Where the coils of a three-phase stator turn round outside the core, wires of different phases lie on top of each other in two layers. Enamel alone is not enough between them on a 400 V class drive.

The layers meet on a cylinder of about 94 mm radius round the motor's axis. From the end of the core, the coil end occupies 8 to 38 mm there. The separating piece goes in lengthwise from the outer end, before the coils are laced and impregnated, and must not stand out past 38 mm. It has to give way to uneven wire. The winding is switched off at 155 °C.

There is one coil end at each end of the motor, which makes 800 pieces a year.

Two layers that meet on a cylinder call for a thin ring. A strip of film rolled up makes one without a tool of its own shape, and it bends to suit the wire.

I use PPSU film, 0.35 mm thick and good for 180 °C, which leaves a margin over the 155 °C cut-out. A steel-rule die cuts the strip 30 mm wide. Rolled to 94 mm inside radius, it takes about 592 mm of film for one turn. If its ends only met, uneven wire could open that joint and let the phases touch. So the strip is cut 612 mm long, and its ends lap by 20 mm.

Pushed in until it is level with the coil end's outer face, the ring covers from 38 down to 8 mm from the core. A strip 25 mm wide would stop at 13 mm and leave the last 5 mm at the root with no film between the phases. Lacing and resin then hold the ring, so it needs no tabs or holes. The winding's designer is asked to draw the gap for the ring 30 mm deep, through the ends of the coil sides too, and 0.7 mm wide at the lap.

The part in CadQuery (millimetres):

```python
"""Phase paper, rolled up to a ring whose ends lap.

z runs along the motor's axis, away from the core; z = 0 is the ring's inner edge, 8 mm from the core's end.
"""

import math
import cadquery as cq

LINER_T = 0.35
PHASE_PAPER_R, PHASE_PAPER_W, PHASE_PAPER_LAP = 94, 30, 20

lap_r = PHASE_PAPER_R + LINER_T

paper = cq.Workplane("XY").circle(lap_r).circle(PHASE_PAPER_R).extrude(PHASE_PAPER_W)

# the strip's outer end, lapped over the inner one
lap = (
    cq.Workplane("XZ")
    .moveTo(lap_r, 0)
    .rect(LINER_T, PHASE_PAPER_W, centered=False)
    .revolve(math.degrees(PHASE_PAPER_LAP / lap_r), (0, 0, 0), (0, 1, 0))
)

result = paper.union(lap)
```
